Inside a talking toy, this part guides a picture card from the crown to its resting place in front of ten optical sensors. Datum: centreline, middle plane (front negative), height above the soles.

- Card 86 x 60 x 0.5, 2 g, dropped in through a 74 mm slot at height 130, up to 15 degrees crooked. It rests at height 54.
- Sensors at height 56.2, 5.2 apart, on a board whose face is at 1.63. They need a repeatable distance to the card.
- Front shell bosses end at -1.4, with 2.3 mm screws at (±41.3, 56), (±34.2, 70.5) and (±37.4, 104). The shell's ribs at ±28.6, in front of the card's margins, end at -2.3.
- Face label 51.2 x 55.6 x 0.2, centred at 86.3, which cards must not catch.
- Speaker axis at height 90; magnet 16 across, its face at 10.2, on a 2 mm foam pad squeezed to 1.36. Its two leads run to a socket on the board, whose pins come through toward the plate around (-34.15, 82).
- 70 N push on the face; posts stand behind it at 0.6, at (±16, 73) and (±16, 107).
- Inside width 92. 100,000 a year.

Card, sensors and speaker all need placing from one body, so this is one ABS moulding: a plate 76 mm wide and 2 mm thick, from -1.4 to 0.6, flat against the posts.

Two rails form the channel. It is 60.8 mm wide at the foot, which holds the card to 0.4 mm a side against a 5.2 mm sensor pitch. It opens without a kink to 73.2 mm at the top, so a crooked card rights itself. The plate's top edge is ramped, and a rib at height 54 stops the card. The shell's ribs close the channel in front: from -2.3 to -1.4 is 0.9 mm, so the 0.5 mm card's distance to the sensors varies by 0.4 mm at most.

Ten windows of 3.7 x 3 mm let the sensors look through. Four short posts set the board at 1.63. Dowels of 2 mm on both sides of the plate line up shell, guide and board.

A recess 0.25 mm deep sinks the label. Behind the face, a cup locates the speaker's magnet, and two ribs, 44 mm long and 4 mm high, stiffen the plate. A slotted post holds the speaker's leads.

CAD program (build123d, mm):

```python
"""Card guide."""

import math
from functools import cache
from itertools import accumulate
from build123d import *

HEIGHT = 130
FLANK = [(42.1, 13, 27.6, 13.3), (43.4, 20, 29.2, 21), (45.9, 34, 32.2, 35.5), (47.7, 48, 34.2, 49), (48.8, 62, 35.3, 62.5),
         (48.8, 76, 35.3, 75.5), (47.9, 90, 34.5, 88.5), (45.9, 102, 32.9, 99), (42.4, 111.3, 30.5, 106), (36.8, 118.8, 27, 111.3),
         (29.5, 124.1, 22.5, 114.8), (17.8, 128.3, 14.5, 117.4), (0, HEIGHT, 0, 118.5)]
ARCH = [(10.3, 13, 24.8, 13.3), (9.4, 15.8, 21.5, 19.5), (7.6, 17.8, 15.5, 24.2), (4.3, 19.4, 7.8, 26.3), (0, 20.1, 0, 26.8)]
FRONT, REAR = -1, 1
DEPTH = {FRONT: 15, REAR: 18}
WALL = 2
RIB = 1.1
DRAFT = 1
FENCE_LOW = 111
VISOR_Z = 86.3
USB_H = 3.26
CARD_W = 60
CHANNEL_W = CARD_W + 0.8
CHANNEL_BACK = -1.4
FLOOR_Z = 54
GUIDE_W, GUIDE_T, GUIDE_LOW, RAIL_W, HEAD_RIM = 76, 2, 50, 1.2, -3.1
FUNNEL = [(0, 66), (0.3, 80), (1.4, 95), (3, 105), (6.2, 114)]
READ_FRONT = -2.3
LABEL, LABEL_T = (25.6, 27.8, 100, 10.1), 0.2
FIELDS, FIELD_PITCH, SENSOR_Z, SENSOR_WINDOW = 10, 5.2, FLOOR_Z + 2.2, (3.7, 3)
SENSORS = [((k - (FIELDS - 1) / 2) * FIELD_PITCH, SENSOR_Z) for k in range(FIELDS)]
CLEAR_D = 2.6
BOSS_D = 4.6
HIP_SCREWS = [(-41.3, 56), (41.3, 56)]
GUIDE_SCREWS = [(-34.2, 70.5), (34.2, 70.5)]
CROWN_SCREWS = [(-37.4, 104), (37.4, 104)]
DOWELS = [(-34.5, 57), (34.5, 57)]
DOWEL_D = 2
DOWEL_L = 4
BOARD_Y = USB_H / 2
SPEAKER_SOCKET = (-33.6, 82)
PIN_PITCH = 2
PIN_ROW = 0.55
SPEAKER_Z = 90
SPEAKER_H = 5
MAGNET_D = 16
SPEAKER_LEDGE = 0.8
CUP_PLAY, CUP_DEEP, CUP_RIBS, CUP_RIB = 0.3, 1.7, 5, (44, 4)  # the magnet's cup on the guide; the pitch, length and height of its two ribs
SPEAKER_PAD_T = 2
SQUEEZE = 0.32
WIRE_D, COMB_W, COMB_DEEP, COMB_TOP = 0.9, 6, 4, 11.5  # a slotted post holds each set of leads
SPEAKER_COMB = (-21, SPEAKER_Z)
BACK_WALL = DEPTH[REAR] - WALL
GUIDE_BACK = CHANNEL_BACK + GUIDE_T
SPEAKER_Y = BACK_WALL - SPEAKER_LEDGE
CUP_FLOOR = SPEAKER_Y - SPEAKER_H - SPEAKER_PAD_T * (1 - SQUEEZE)
CARD_Y = (READ_FRONT + CHANNEL_BACK) / 2


def across(y):
    """The sketch plane at depth y: its axes are x and z."""
    return Plane.XZ.offset(-y)


def lean(length, angle=DRAFT):
    return abs(length) * math.tan(math.radians(angle))


def outline(chains, y, inset=0.0, share=0.0):
    """The closed outline through mirrored rows, moved in by inset, then by a share of the way left to the flat."""
    edges = []
    for k, rows in enumerate(chains):
        whole = [*rows, *((-x, z, -fx, fz) for x, z, fx, fz in rows[-2::-1])][::-1 if k else 1]
        points = []
        for x, z, fx, fz in whole:
            way = Vector(fx - x, 0, fz - z)
            points.append(Vector(x, y, z) + way.normalized() * (inset + (way.length - inset) * share))
        run = [0, *accumulate(math.dist(a[:2], b[:2]) for a, b in zip(whole, whole[1:]))]
        edges.append(Edge.make_spline(points, parameters=run))
    ends = [Edge.make_line(a @ 1, b @ 0) for a, b in zip(edges, edges[1:] + edges[:1])]
    return Wire([edge for pair in zip(edges, ends) for edge in pair])


def band(inset, y0, y1):
    """The outline at an inset, drawn straight from y0 to y1."""
    return Solid.extrude(Face(outline((FLANK, ARCH), y0, inset)), (0, y1 - y0, 0))


def cushion(size, grow=0.0):
    """A rounded rectangle with bowed sides."""
    w, h, bow, corner = (s + grow for s in size)
    with BuildSketch(mode=Mode.PRIVATE) as shape:
        sag_w, sag_h = h * h / (2 * bow), w * w / (2 * bow)
        corners = [((w - sag_w) * i, (h - sag_h) * j) for i, j in ((1, -1), (1, 1), (-1, 1), (-1, -1))]
        with BuildLine():
            for k, middle in enumerate(((w, 0), (0, h), (-w, 0), (0, -h))):
                ThreePointArc(corners[k], middle, corners[(k + 1) % 4])
        make_face()
        fillet(shape.vertices(), corner)
    return shape.face()


def prism(face, at, y0, y1, draft=0.0):
    """A sketch laid at (x, z) and drawn from y0 to y1; with draft it narrows on its way."""
    laid = across(y0) * Pos(*at) * face
    with BuildPart(mode=Mode.PRIVATE) as solid:
        extrude(laid, amount=abs(y1 - y0), dir=(0, math.copysign(1, y1 - y0), 0), taper=draft)
    return solid.solid()


def post(at, d, y0, y1, draft=0.0):
    """A round post along y, d across at y1 and thicker by its draft toward y0."""
    plane = Plane((at[0], y0, at[1]), x_dir=(0, 0, -1), z_dir=(0, y1 - y0, 0))
    if draft:
        return Solid.make_cone(d / 2 + lean(y1 - y0, draft), d / 2, abs(y1 - y0), plane)
    return Solid.make_cylinder(d / 2, abs(y1 - y0), plane)


def rib(at, w, h, y0, y1, draft=0.5, place=Location()):
    """A block along y, w by h at y1 and thicker by its draft toward y0."""
    more = 2 * lean(y1 - y0, draft)
    ends = [Wire.make_rect(w + m, h + m, across(y)).moved(Pos(at[0], 0, at[1])) for y, m in ((y0, more), (y1, 0))]
    return place * Solid.make_loft(ends, ruled=True)


def slot_face(length, width, rotation=0):
    with BuildSketch(mode=Mode.PRIVATE) as shape:
        SlotOverall(length, width, rotation)
    return shape.face()


def dowel(at, y0, y1):
    """A locating pin with a chamfered tip."""
    with BuildPart(mode=Mode.PRIVATE) as pin:
        add(post(at, DOWEL_D, y0, y1, 0.5))
        chamfer(pin.faces().sort_by(Axis.Y)[-1 if y1 > y0 else 0].edges(), 0.45)
    return pin.solid()


def comb(at, y0, turn):
    """A flat post with a flared slot, into which a set of leads is pressed."""
    half, mouth = WIRE_D / 2 + 0.06, COMB_TOP - 0.7
    side = [(half, COMB_TOP - COMB_DEEP), (half + lean(COMB_DEEP), mouth), (half + 0.8, COMB_TOP + 0.1)]
    with BuildPart(mode=Mode.PRIVATE) as slotted:
        add(rib((0, 0), COMB_W, RIB, y0, COMB_TOP))
        with BuildSketch():
            Polygon(*side, *((-x, y) for x, y in side[::-1]), align=None)
        extrude(amount=RIB, both=True, mode=Mode.SUBTRACT)
    return Location((at[0], 0, at[1]), (0, turn, 0)) * slotted.solid()


def rail(way):
    """A side of the card's channel: straight at its foot, and opening to the slot's length at its top."""
    sections = []
    for y in (GUIDE_BACK - 0.2, HEAD_RIM):
        draft, foot = math.copysign(lean(y - CARD_Y), CARD_Y - y), FLOOR_Z - RAIL_W - 0.2
        inner = [(way * (CHANNEL_W / 2 + gain + draft), z) for gain, z in FUNNEL]
        outer = [(x + way * (RAIL_W - 2 * draft), z - 0.7) for x, z in inner]
        with BuildLine(mode=Mode.PRIVATE) as profile:
            for points in (inner, outer):
                Spline(points, tangents=((0, 1), (way, 2)))
            Line(inner[-1], outer[-1])
            Polyline(inner[0], (inner[0][0], foot), (outer[0][0], foot), outer[0])
        sections.append(across(y) * profile.wire())
    return Solid.make_loft(sections, ruled=True)


@cache
def make_card_guide():
    edge, cup, cup_top = WALL + 0.5, (0, SPEAKER_Z), SPEAKER_Y - SPEAKER_H + CUP_DEEP
    lip_back, pins = GUIDE_BACK + 1, (SPEAKER_SOCKET[0] - PIN_ROW, SPEAKER_SOCKET[1])
    ramp = Solid.make_loft([outline((FLANK, ARCH), y, inset) for y, inset in ((CHANNEL_BACK - 0.5, 7), (GUIDE_BACK, edge), (lip_back + 1, edge))], ruled=True)
    with BuildPart() as guide:
        add(rib((0, (GUIDE_LOW + HEIGHT) / 2), GUIDE_W, HEIGHT - GUIDE_LOW, CHANNEL_BACK, GUIDE_BACK, 0))
        add(rib((0, (FENCE_LOW + HEIGHT) / 2), GUIDE_W, HEIGHT - FENCE_LOW, GUIDE_BACK, lip_back, 0) - band(edge + 2 * RIB, 0, lip_back + 1))
        add(ramp, mode=Mode.INTERSECT)  # its top edge begins behind the slot, and leads the card in
        add([rail(-1), rail(1)])
        add(rib((0, FLOOR_Z - RAIL_W / 2), CHANNEL_W + RAIL_W, RAIL_W - 2 * lean(HEAD_RIM - 1 - CARD_Y), CHANNEL_BACK + 0.2, HEAD_RIM - 1, DRAFT))  # the floor
        add([prism(slot_face(8, 5.6), (x - math.copysign(1.2, x), z), CHANNEL_BACK, GUIDE_BACK) for x, z in HIP_SCREWS + CROWN_SCREWS])  # lugs
        add([post(at, BOSS_D + 0.4, GUIDE_BACK, BOARD_Y, DRAFT) for at in GUIDE_SCREWS])  # the board's fingers are screwed down on these
        for at in DOWELS:  # their shoulders set the sensors' distance
            add([dowel(at, CHANNEL_BACK, CHANNEL_BACK - DOWEL_L), post(at, 2 * DOWEL_D, GUIDE_BACK, BOARD_Y, DRAFT), dowel(at, BOARD_Y, BOARD_Y + DOWEL_L)])
        # a cup takes the speaker's magnet; two ribs are its floor, and run on to stiffen the face
        add(post(cup, MAGNET_D + CUP_PLAY + 2 * RIB, GUIDE_BACK, cup_top, 0.5) - post(cup, MAGNET_D + CUP_PLAY - 0.15, cup_top, GUIDE_BACK, 0.5))
        add(post(cup, MAGNET_D, cup_top + 0.1, cup_top - 0.55, 45), mode=Mode.SUBTRACT)
        for z in (SPEAKER_Z - CUP_RIBS / 2, SPEAKER_Z + CUP_RIBS / 2):
            add([rib((0, z), MAGNET_D + 0.5, RIB, GUIDE_BACK, CUP_FLOOR), rib((0, z), CUP_RIB[0], RIB, GUIDE_BACK, GUIDE_BACK + CUP_RIB[1])])
        add(comb(SPEAKER_COMB, GUIDE_BACK, 90))
        add([post(at, CLEAR_D, CHANNEL_BACK - 0.1, 3) for at in HIP_SCREWS + GUIDE_SCREWS + CROWN_SCREWS], mode=Mode.SUBTRACT)
        add([rib(at, *SENSOR_WINDOW, -2, 2, 0) for at in SENSORS], mode=Mode.SUBTRACT)
        add(prism(slot_face(2.5 * PIN_PITCH, CLEAR_D, 90), pins, -2, 2), mode=Mode.SUBTRACT)  # room for the pins of the speaker's socket
        add(prism(cushion(LABEL, 0.2), (0, VISOR_Z), CHANNEL_BACK - 1, CHANNEL_BACK + LABEL_T + 0.05), mode=Mode.SUBTRACT)
    return guide.solid()


result = make_card_guide()
```
